The right front wheel of a robotic mower trails on a swivelling stem, which also drops when the mower is lifted and so stops the blade. Datum: the swivel's vertical axis, at ground level.

- Swivel: two 8 mm plain bushes, from 110 to 146 mm up. The stem turns endlessly and drops 10 mm.
- A ring magnet is screwed on top, 156 mm up when the wheel is loaded. A shaft collar, 8 mm high, bears under the lower bush.
- Wheel: 84 mm across and 38 mm wide, centred sideways on the swivel, its axle 26 mm behind and 42 mm up. Its two 8 mm bearings end 10 mm outboard of the swivel, where a screw holds them. A second collar, 8 to 16 mm inboard, sets the wheel's place.
- The wheel's outer face is capped, so it is reached from the inner side only.
- Load: 70 N on the wheel.
- Wet grass. 4,000 a year.

Bushes and bearings all have an 8 mm bore, so one bright 8 mm rod of stainless 304 can be swivel pin, leg and axle together. It is bent three times and needs no welding or turning.

From the swivel the rod bends inward and slightly forward, passes down the wheel's inner side and turns outward as the axle. The leg's centre is 27 mm inboard, which leaves 4 mm between rod and tyre. All bends have a radius of 11 mm. The rod is straight down to about 99 mm, below the upper collar, and the axle is straight from 16 mm inboard, just where the second collar begins.

The leg's upper bend is 46 mm from the wheel's middle in plan. 70 N there gives 3.2 N m; on an 8 mm rod, with a section modulus of 50 mm³, that is 64 MPa.

Both ends are tapped M4, 10 mm deep: one for the magnet, one for the wheel's screw. Tumbling removes the burrs.

The part in OpenSCAD (millimetres):

```openscad
// Right caster stem.

$fn = 96;

CASTER_R = 42;
TRAIL = 26;
STEM_D = 8;
STEM_TOP = 156;
STEM_BEND_R = 11;
STEM_END = 10;
STEM_PATH = [[0, 0, STEM_TOP], [0, 0, 93], [-27, -11, 74], [-27, TRAIL, CASTER_R], [STEM_END, TRAIL, CASTER_R]];
BEND_STEPS = 32;
eps = 0.01;

function unit(v) = v / norm(v);

function stem_path(side) = [for (p = STEM_PATH) [side * p[0], p[1], p[2]]];

// Points and directions along the arc that rounds the corner p between a and b.
function bend(a, p, b, r) =
    let (
        u = unit(p - a),
        v = unit(b - p),
        turn = acos(u * v),
        n = unit(v - (u * v) * u),
        start = p - r * tan(turn / 2) * u
    )
    [for (i = [0:BEND_STEPS])
        let (t = turn * i / BEND_STEPS)
        [start + r * sin(t) * u + r * (1 - cos(t)) * n, cos(t) * u + sin(t) * n]];

// A round bar, d across, along a polyline with its corners rounded to r.
module bent_rod(d, path, r) {
    last = len(path) - 1;
    stations = [
        [path[0], unit(path[1] - path[0])],
        for (k = [1:last - 1]) each bend(path[k - 1], path[k], path[k + 1], r),
        [path[last], unit(path[last] - path[last - 1])]
    ];
    count = len(stations);

    // Each ring's x axis follows from the one before, so the bar doesn't twist.
    axes = [for (i = 0, x = [1, 0, 0];
                 i < count;
                 i = i + 1,
                 x = i < count ? unit(x - (x * stations[i][1]) * stations[i][1]) : x) x];

    points = [for (i = [0:count - 1], j = [0:$fn - 1])
        let (t = 360 * j / $fn, x = axes[i], y = cross(stations[i][1], x))
        stations[i][0] + d / 2 * (cos(t) * x + sin(t) * y)];

    sides = [for (i = [0:count - 2], j = [0:$fn - 1])
        let (
            k = (j + 1) % $fn,
            low = i * $fn,
            high = low + $fn
        )
        each [[low + k, low + j, high + j], [low + k, high + j, high + k]]];

    polyhedron(
        points = points,
        faces = concat(
            [[for (j = [0:$fn - 1]) j]],
            sides,
            [[for (j = [$fn - 1:-1:0]) (count - 1) * $fn + j]]
        ),
        convexity = 6
    );
}

module bore(d, depth) {
    translate([0, 0, -depth]) cylinder(d = d, h = depth + eps);
}

// M4
module tapped_hole() {
    bore(4, 10);
    bore(3.3, 13);
}

side = -1;
path = stem_path(side);

difference() {
    bent_rod(STEM_D, path, STEM_BEND_R);
    translate(path[0]) tapped_hole();
    translate(path[4]) rotate([0, side * 90, 0]) tapped_hole();
}
```
